The upper table of a grinder swings on a lower one, both of grey iron, and a gap is left at each end that has to be filled. Take the lower table's end face as x 0, with x inward; its top is z 0 and it is 130 mm wide. The upper table is 32 mm high and ends in an arc of 322 mm radius about a pivot at x 340. It must swing freely past this part, whose top must be level with it. On the outer end the part carries a sheet cover with two holes, 52 mm each side of the middle and 21 mm up. At one end a 10 x 18 mm pointer plate is glued on top, against the arc. Dust and knocks from tools are normal. With two on each machine, 600 are made a year.

The inner face follows the swinging table at a constant 2 mm, so it is an arc of 324 mm radius about the same pivot. That leaves the block 16 mm thick in the middle and about 23 mm at the sides. The pointer plate has room on top, right beside the moving scale.

Two M6 screws go straight down into the lower table, 8 mm from the end and 31 mm each side of the middle. There the arc leaves about 4 mm of iron beside the counterbores. The heads are sunk 7 mm, so nothing stands above the table. Two M5 threads, 9.5 mm deep in the outer face, take the cover. The outer upper edges have 1 mm chamfers against knocks.

Iron matches the tables in look and wear. The shape is a plain bar apart from the arc, so I mill it from continuously cast bar and need no pattern.

The part in build123d (millimetres):

```python
"""End block. Here x 0 is the lower table's end face, but x runs outward: the block and the pivot lie at negative x."""

from build123d import *

UP = (0, 0, 1)
DOWN = (0, 0, -1)
LEFT = (-1, 0, 0)
RIGHT = (1, 0, 0)
BACK = (0, 1, 0)
ORIGIN = (0, 0, 0)
CUT, BASED = Mode.SUBTRACT, (Align.CENTER, Align.CENTER, Align.MIN)
PITCH = {2.5: 0.45, 3: 0.5, 4: 0.7, 5: 0.8, 6: 1, 8: 1.25, 10: 1.5, 12: 1.75, 14: 2, 16: 2}
CLEAR = {4: 4.5, 5: 5.5, 6: 6.6, 8: 9, 10: 11, 14: 15.5}
COUNTERBORE = {4: 8, 5: 9.5, 6: 11, 8: 14}
TABLE_L = 680
TABLE_W = 130
SWIVEL_H = 32
SWIVEL_R = 322
SWIVEL_GAP = 2
TABLE_CHAMFER = 1
END_SCREWS, END_COVER_SCREWS = (664, 62), (104, 10)
END_COVER_DROP = 1


def facing(at, way=UP, turn=0):
    """A place whose z axis points the given way."""
    return Plane(at, x_dir=BACK if way[0] else RIGHT, z_dir=way).location * Rot(0, 0, turn)


def span(size, middle=0):
    return middle - size / 2, middle + size / 2


def slab(xs, ys, zs, mode=Mode.ADD):
    with Locations((min(xs), min(ys), min(zs))):
        Box(*(abs(b - a) for a, b in (xs, ys, zs)), align=Align.MIN, mode=mode)


def bosses(d, length, places=(ORIGIN,), way=UP, mode=Mode.ADD):
    with Locations(*[place if isinstance(place, Location) else facing(place, way) for place in places]):
        Cylinder(d / 2, length, align=BASED, mode=mode)


def holes(d, depth, places=(ORIGIN,), way=DOWN):
    bosses(d, depth, places, way, CUT)


def tapped(d, depth, places=(ORIGIN,), way=DOWN):
    """Blind threads, drilled three pitches deeper."""
    holes(d, depth, places, way)
    holes(round(d - PITCH[d], 1), depth + 3 * PITCH[d], places, way)


def counterbored(d, sunk, depth, places=(ORIGIN,), way=DOWN):
    holes(CLEAR[d], depth, places, way)
    holes(COUNTERBORE[d], sunk, places, way)


with BuildPart() as block:
    slab((-30, 0), span(TABLE_W), (0, SWIVEL_H))
    chamfer(block.edges().group_by(Axis.Z)[-1], TABLE_CHAMFER)
    holes(2 * (SWIVEL_R + SWIVEL_GAP), SWIVEL_H, [(-TABLE_L / 2, 0, SWIVEL_H)])
    counterbored(6, 7, SWIVEL_H, [((END_SCREWS[0] - TABLE_L) / 2, y, SWIVEL_H) for y in span(END_SCREWS[1])])
    tapped(5, 9.5, [(0, y, SWIVEL_H - END_COVER_DROP - END_COVER_SCREWS[1]) for y in span(END_COVER_SCREWS[0])], LEFT)

result = block.part
```
